- Clamps a regulator's metal foil through a loose ring, and houses the range spring and adjusting screw.
- Datum: the ring's front face, z = 0, forward positive. The ring is 43.3 mm across and 29.2 mm in bore.
- The body's M45 × 1.5 thread lies from z = −16.1 to −6.6, its shoulder at −18.6. Tightening: 80 N m, with PFPE grease on the thread, as the body is stainless too and would gall.
- The spring plate, 34 mm across, has its front at z = 2.55 and may lift 0.25 mm.
- The spring is 29 mm across. Its 30.3 mm button reaches z = 44.55 and moves inward from there.
- The M10 × 1 screw carries 660 N; its 13 mm collar must stop at z = 46.5.
- The knob's hub must stop at z = 59. Its skirt, 37 mm in bore, comes back to z = 47.
- A neighbouring lever sweeps 29.5 mm from the axis.
- Gas that passes a failed foil must escape to the room; proof pressure is 15 bar.
- 180 a year; wiped with alcohol.

One part has to clamp the foil, guide the spring and stop three movements. It is turned from stainless 304 bar, with bore and both threads in one chucking, so the screw pushes along the foil's axis.

Tightening the greased thread gives about 80 / (0.12 × 0.045) = 14.8 kN. The 50 mm ring round the M45 thread carries it at 14,800 / 373 mm² = 40 MPa, and clears the lever by 4.5 mm.

Inside, a 35 mm recess ends in a ledge at z = 2.8, which catches the spring plate. Beyond it a 30.5 mm bore guides the button. The bore's end at z = 46.5 stops the screw's collar, and the outer end at 59 stops the knob. Between them lie 12.5 mm of M10 thread.

The barrel is 36 mm across, to pass inside the knob. Its 32 mm spanner flats start beyond the bore's end: over the bore they would leave a wall of 0.75 mm. A 2 mm side hole vents the spring's chamber.

The part in CadQuery (millimetres):

```python
"""Process bonnet.

Z runs forward, as in the brief, but the brief's z = 0, the loose ring's front face, lies at z = 31.5 here.
"""

import cadquery as cq

SPARE_TURNS = 1.5  # of thread left beyond a screwed piece that must clamp

# Bonnet
THREAD_D, THREAD_P = 45, 1.5
RING, RING_TOP, BLEND = 50, 35, 2
STEP, STEP_TOP = 43, 42
BARREL = 36
WRENCH, WRENCH_FROM = 32, 80
TRAVEL = 7.5

# Regulator
SHOULDER = 13
THREAD_TO = 25
LAND = 28
BORE, RECESS, LEAD = 30.5, 35, 0.5
CEILING = 78
VENT, VENT_Z = 2, 56

SLIP_RING_T = 3.5
POPPET_GAP, POPPET_STROKE = 0.05, 0.5
SPRING_PLATE_T, SPRING_PLATE_LIFT = 2, 0.25  # with the poppet's gap, the lift leaves 0.3 for the poppet's seat to bed
SPRING_PLATE_DROP = POPPET_GAP + POPPET_STROKE
ADJUSTER_THREAD_D = 10
BONNET_TAPPED = THREAD_TO + SPARE_TURNS * THREAD_P
SLIP_RING_TOP = LAND + SLIP_RING_T
SPRING_Z = SLIP_RING_TOP + SPRING_PLATE_DROP + SPRING_PLATE_T
KNOB_HUB = 98


def barrel(d, z0, z1):
    return cq.Workplane("XY", origin=(0, 0, z0)).circle(d / 2).extrude(z1 - z0)


def flats(across, d, z0, z1):
    """Two flats that face Y on a round of diameter d."""
    return (
        cq.Workplane("XY", origin=(0, 0, z0))
        .pushPoints([(0, -(across + d) / 2), (0, (across + d) / 2)])
        .rect(2 * d, d)
        .extrude(z1 - z0)
    )


top, skirt, ledge = KNOB_HUB - TRAVEL, SHOULDER + 1, SPRING_Z + SPRING_PLATE_LIFT

bonnet = barrel(RING, skirt, RING_TOP).faces(">Z").edges().fillet(BLEND)
for d, z0, z1 in ((STEP, RING_TOP, STEP_TOP), (BARREL, STEP_TOP, top)):
    bonnet = bonnet.union(barrel(d, z0, z1).faces(">Z").edges().chamfer(1.5))
bonnet = bonnet.cut(flats(WRENCH, BARREL, WRENCH_FROM, top))

# Stepped bore, from the skirt up to the adjuster's thread
bores = (
    cq.Workplane("XZ")
    .polyline([
        (0, skirt),
        (THREAD_D / 2, skirt),
        (THREAD_D / 2, BONNET_TAPPED),
        ((THREAD_D - THREAD_P) / 2, BONNET_TAPPED),
        ((THREAD_D - THREAD_P) / 2, SLIP_RING_TOP),
        (RECESS / 2, SLIP_RING_TOP),
        (RECESS / 2, ledge),
        (BORE / 2 + LEAD, ledge),
        (BORE / 2, ledge + LEAD),
        (BORE / 2, CEILING),
        (ADJUSTER_THREAD_D / 2, CEILING),
        (ADJUSTER_THREAD_D / 2, top),
        (0, top),
    ])
    .close()
    .revolve(360, (0, 0, 0), (0, 1, 0))
)

# Vent, through the +Y wall only
vent = cq.Workplane("XZ", origin=(0, 0, VENT_Z)).circle(VENT / 2).extrude(-BARREL)

result = bonnet.cut(bores).cut(vent)
```
